This wheel turns belt pull into rotation in a robot's arm joint. Sizes are from its mid-plane.

1. Two AT3 belts, 7 mm wide with a 6 mm gap, run on 21 teeth (pitch radius 10.03). On each side of the wheel a 3.5 mm rod slides past between them, centred on the pitch line.
2. Two bearings of 8 mm bore, 5 wide, have their inner faces at ±14.9. Total end play is 0.1.
3. The output is gripped between 21 and 35 mm on either end; an M3 set screw at 24.5 fixes its angle.
4. A stop cam lies on one face, at 10.5, held by three 2 mm dowels on a 7 mm radius at 0, 103 and 257°. Seen from the cam's side, the first is 60° clockwise from the set screw. The cam must also fit four sevenths of a turn round.
5. Torque is 2.29 N m; the belts pull with 677 N, and the output bends the shaft with 2.3 N m.

Eight are needed a year.

Wheel and shaft are one piece, so no key or press fit can slip between them. I turn it from 7075-T6 bar in which a gear shop has cut the AT3 teeth, since stock toothed bar is usually a softer alloy.

Between the belts I turn a waist, 5.6 mm wide and 16 in diameter. Each rod's inner edge runs 8.28 mm from the axis, so it clears the waist by 0.28. Shoulders of 9.6 mm stop at ±14.85, 0.05 short of each bearing.

The shaft is 7.98 mm with a 4.2 bore to save weight. Bending of 2.3 N m gives 50 MPa at the outer bearing, well within 7075. A flat 0.5 mm deep at each end takes the set screw.

For the cam I drill and ream seven evenly spaced holes, so it fits in both positions. They lie under every third tooth. The thinnest metal outside them, toward the bottom corners of the two nearest grooves, is 0.8 mm; under a groove it would be 0.7.

CAD program (build123d, mm):

```python
"""Pulley."""

import functools
from math import pi, radians, tan
from build123d import *

BELT_PITCH, TEETH = 3, 21
PITCH_R = TEETH * BELT_PITCH / (2 * pi)     # 135 degrees of turn move the belts by 23.6
BELT_LAND = 0.2
TOOTH_H, TOOTH_TIP, TOOTH_FLANK = 1.1, 1.5, 25  # AT3
TOOTH_PLAY = 0.05                           # the grooves are so much wider than the belts' teeth
PULLEY_W, WAIST_D, WAIST_W, SHOULDER_D = 21, 16, 5.6, 9.6
SHAFT_D, SHAFT_BORE, SHAFT_PLAY = 8, 4.2, 0.02  # the shaft slides through bearings and hubs
FLAT_W, FLAT_DEPTH = 5, 0.5                 # a flat under each hub's set screw
SHAFT_TAP = 7.5                             # for a solid shaft with tapped ends; not used here
SHAFT_LONG = 35
PIN_SLIP = 2.03                             # reamed; a dowel is bonded into one piece and slides into the other
PIN_D, PIN_R, PIN_DEPTH, PINS = 2, 7, 4, 7  # drive pins in a pulley's face, one under every third tooth
BEARING_RIM = 1.1
PLATE_T, PLATE_IN = 4.5, 16
PLATE_OUT = PLATE_IN + PLATE_T
SHOULDER_END = PLATE_IN - BEARING_RIM - 0.05  # 0.1 of end play, so that the bearings are never squeezed
FLATS = {"pitch": 240, "abduction": 114, "twist": 240 - 4 * 360 / PINS, "elbow": 0}
HUB_GAP = 0.5
HUB_T = 7
FLAT_AT = PLATE_OUT + HUB_GAP + HUB_T / 2
PITCH = {2: 0.4, 2.5: 0.45, 3: 0.5, 4: 0.7, 5: 0.8}


def outline(points):
    """A face through (x, y) or (x, y, corner radius)."""
    with BuildSketch(mode=Mode.PRIVATE) as sketch:
        with BuildLine():
            Polyline(*[p[:2] for p in points], close=True)
        make_face()
        for p in points:
            if len(p) > 2 and p[2]:
                fillet(sketch.vertices().sort_by_distance((p[0], p[1], 0))[0], p[2])
    face = sketch.sketch_local.face()
    return face if face.normal_at().Z > 0 else -face


def both_sides(half):
    """The points of a right half, followed by their mirror images."""
    return [*half, *[(-p[0], *p[1:]) for p in half[::-1] if p[0]]]


def lathe(points):
    """The (radius, z) section of a round piece, ready to revolve about Z."""
    return Plane.XZ * outline(points)


def drilled(d, depth):
    """Section of a blind tapped hole from z = 0 down: thread to depth, then the tap drill's room and point."""
    core, end = (d - PITCH[d]) / 2, depth + 2 * PITCH[d]
    return lathe([(0, 0), (d / 2, 0), (d / 2, -depth), (core, -depth), (core, -end), (0, -end - 0.6 * core)])


@functools.cache
def dowel_hole():
    """Reamed for the dowel; the drill goes a little further."""
    r, core = PIN_SLIP / 2, PIN_D / 2 - 0.05
    with BuildPart(mode=Mode.PRIVATE) as hole:
        revolve(lathe([(0, 0), (r, 0), (r, -PIN_DEPTH), (core, -PIN_DEPTH), (core, -PIN_DEPTH - 0.5), (0, -PIN_DEPTH - 0.5 - 0.6 * core)]), Axis.Z)
    return hole.part


@functools.cache
def blind_thread(d, depth):
    with BuildPart(mode=Mode.PRIVATE) as hole:
        revolve(drilled(d, depth), Axis.Z)
    return hole.part


def facing(origin, way, x=None):
    """A place whose Z points along way."""
    return Location(Plane(origin=origin, z_dir=way, x_dir=x))


def tooth(play=0):
    """Section of an AT3 tooth, or with play of its groove. X runs along the pitch line, and Y points out from it."""
    tip, high = (TOOTH_TIP + play) / 2, TOOTH_H + 0.1
    return outline(both_sides([(tip, -BELT_LAND - TOOTH_H), (tip + high * tan(radians(TOOTH_FLANK)), high - BELT_LAND - TOOTH_H)]))


def pulley_grooves(joint):
    """The belts' grooves. One lies FLATS[joint] degrees clockwise from the flats, seen from +Z."""
    return [Rot(0, 0, 360 * k / TEETH - FLATS[joint]) * Pos(0, PITCH_R) * tooth(TOOTH_PLAY) for k in range(TEETH)]


def shaft_end(end):
    """One end of a pulley, from its face in to the rim, as (radius, z)."""
    r, half = (SHAFT_D - SHAFT_PLAY) / 2, PULLEY_W / 2
    return [(r - 0.5, end), (r, end - 0.5), (r, SHOULDER_END), (SHOULDER_D / 2, SHOULDER_END), (SHOULDER_D / 2, half), (PITCH_R - BELT_LAND, half)]


def pins(side):
    """Places of the drive pins on one face, before pulley_holes turns them to suit the flats."""
    return [Rot(0, 0, 360 * k / PINS) * facing((0, -PIN_R, side * PULLEY_W / 2), (0, 0, side)) for k in range(PINS)]


def pulley_holes(joint):
    """Mouths of the pins' holes, in the pulley's own frame."""
    return [Rot(0, 0, -FLATS[joint]) * mouth for mouth in pins(1) + pins(-1) * (joint == "elbow")]


joint = "pitch"
end = SHAFT_LONG
tapped = False

half = PULLEY_W / 2
side = [(WAIST_D / 2, WAIST_W / 2), (PITCH_R - BELT_LAND, WAIST_W / 2), *shaft_end(end)[::-1], (0 if tapped else SHAFT_BORE / 2, end)]
with BuildPart() as wheel:
    revolve(lathe(side + [(r, -z) for r, z in side[::-1]]), Axis.Z)
    with BuildSketch():
        add(pulley_grooves(joint))
    extrude(amount=half, both=True, mode=Mode.SUBTRACT)
    with Locations(*pulley_holes(joint)):
        add(dowel_hole(), mode=Mode.SUBTRACT)
    if joint != "elbow":
        with Locations(*[(0, SHAFT_D / 2, s * FLAT_AT) for s in (1, -1)]):
            Box(SHAFT_D, 2 * FLAT_DEPTH, FLAT_W, mode=Mode.SUBTRACT)
    if tapped:
        with Locations(*[facing((0, 0, s * end), (0, 0, s)) for s in (1, -1)]):
            add(blind_thread(4, SHAFT_TAP), mode=Mode.SUBTRACT)

result = wheel.part
```
